A cable of up to 120 mm² or a 25 mm bar brings 250 A to the middle pole of a changeover switch, and this piece passes it to a pair of copper blades turning about a shaft. With x to the rear and y up from that shaft, the M10 bolt is at (29, −68.5), in the blades' middle plane; the blades, 17 mm wide and 37 mm in reach, close on 3 mm of copper at 45° below level and must be 10 mm away when level. They rest 2.5 mm apart, with flared edges. The housing offers a pocket, cut to suit, between y = −31 and −44.5 and up to x = 40.5; a 9 mm sleeve at (0, −36) needs 3 mm of space, and a second supply, mirrored about x = 0, needs 12.5 mm of creepage. The clips and end plates of an arc chute need 8 mm of space; the nearest clip tips are at about (34.5, −25.5), 8.5 mm to each side of the blades' middle plane. The cable can pull down with 427 N. The yearly need is 60,000, half of them turned over to serve the front.

Everything lies in one plane, so a compound die blanks and pierces the piece flat from 3 mm copper. The bevels of its contact corner are then milled, and it is tinned. The 25 mm pad carries 3.3 A/mm².

The contact corner spans x = 12 to 30 with its edge at y = −18.5, 10 mm from the level blade. The nearest clip tips are 4.5 mm beyond x = 30 and 7 mm off the copper's faces, so about 8.3 mm away; a wider corner would soon come within 8 mm. It is bevelled by 7° on both faces, which leads the blades on and lets the same piece be turned over for the front.

An ear reaching in to x = 8 and a lobe reaching out to 39.5 hook behind the housing's wall. Their flat shoulders give about 17 mm², so the 427 N pull presses with 25 MPa on average. The bolt is nearer the lobe, whose 3.9 mm² take about 284 N, or 73 MPa; the ear's 13.5 mm² take the rest with 11 MPa. The housing's BMC stands over 100 MPa in compression. The ear stays 3.5 mm from the sleeve and 16 mm from its mirrored neighbour.

The notch below the lobe leaves 19 × 3 = 57 mm², or 4.4 A/mm², over a few millimetres only.

The model, in build123d:

```python
"""Supply terminal."""

from math import cos, radians, sin, tan
from build123d import *

BAR_W = 25
BAR_T = 3
BAR_HOLE = 11
BAR_END = 12.5
TIP = 81
ROWS = 58
KNIFE_GAP, KNIFE_IN, KNIFE_OUT, KNIFE_SWEEP = 18.5, 12, 30, 8  # the knife, or contact corner, stands 8 clear of the arc chute's clips and end plates
BEVEL, BEVEL_FROM, BEVEL_SKEW, BEVEL_W, BEVEL_L = 7, 13, 13, 4.5, 18.5  # the lead-in on both faces of each knife
KEY_IN, KEY_OUT, EAR_TIP, LOBE_TIP, LOBE_FROM, LOBE_TO, KEY_NOTCH = 34, 41.5, 8, 39.5, 35.5, 38.5, 35.5  # they key the bars in the walls
BODY = 89
HALF = BODY / 2


def polar(r, angle):
    return r * cos(radians(angle)), r * sin(radians(angle))


def outline(corners, holes=()):
    """A sketch from corners (x, y, radius) and holes (x, y, diameter)."""
    with BuildSketch() as s:
        Polygon(*[c[:2] for c in corners], align=None)
        for x, y, r in corners:
            if r:
                fillet(s.vertices().sort_by_distance((x, y, 0))[0], r)
        for x, y, d in holes:
            with Locations((x, y)):
                Circle(d / 2, mode=Mode.SUBTRACT)
    return s.sketch


def flat(plan, t):
    with BuildPart() as p:
        extrude(plan, t / 2, both=True)
    return p.part


ROW_IN, ROW_OUT = (ROWS - BAR_W) / 2, (ROWS + BAR_W) / 2
SUPPLY = [(x, -y, r) for x, y, r in [
    (ROW_OUT, TIP, 1), (ROW_OUT, HALF - 0.5, 1.2), (KEY_NOTCH, KEY_OUT + 0.5, 1.5), (KEY_NOTCH, LOBE_TO, 1.5), (LOBE_TIP, LOBE_TO, 1.2), (LOBE_TIP, LOBE_FROM, 1.2),
    (KNIFE_OUT, LOBE_FROM, KNIFE_SWEEP), (KNIFE_OUT, KNIFE_GAP, 2), (KNIFE_IN, KNIFE_GAP, 2),
    (KNIFE_IN, KEY_IN, 1.5), (EAR_TIP, KEY_IN, 1.5), (EAR_TIP, KEY_OUT, 1.5), (ROW_IN, KEY_OUT, 2.5), (ROW_IN, TIP, 1)]]
SUPPLY_HOLES = [(ROWS / 2, BAR_END - TIP, BAR_HOLE)]
SUPPLY_KNIVES = [(1, -1)]
BEVEL_EDGE = BAR_T / 2 - BEVEL_W * tan(radians(BEVEL))


def bevel_axes(sx, sy):
    """For the knife in one quadrant: where its bevels run out, the way along their creases, and the way down their slope."""
    c, s = polar(1, BEVEL_SKEW)
    return Vector(sx * BEVEL_FROM, sy * KNIFE_GAP), Vector(sx * c, sy * s), Vector(sx * s, -sy * c)


bar = flat(outline(SUPPLY, SUPPLY_HOLES), BAR_T)
knives = SUPPLY_KNIVES

with BuildPart() as p:
    add(bar)
    for start, along, down in [bevel_axes(*k) for k in knives]:
        with BuildSketch(Plane(start, x_dir=down, z_dir=along)):
            Polygon((0, BAR_T / 2), (BEVEL_W, BEVEL_EDGE), (BEVEL_W, BAR_T), align=None)
            mirror(about=Plane.XZ)
        extrude(amount=BEVEL_L, dir=along, mode=Mode.SUBTRACT)

result = p.part
```
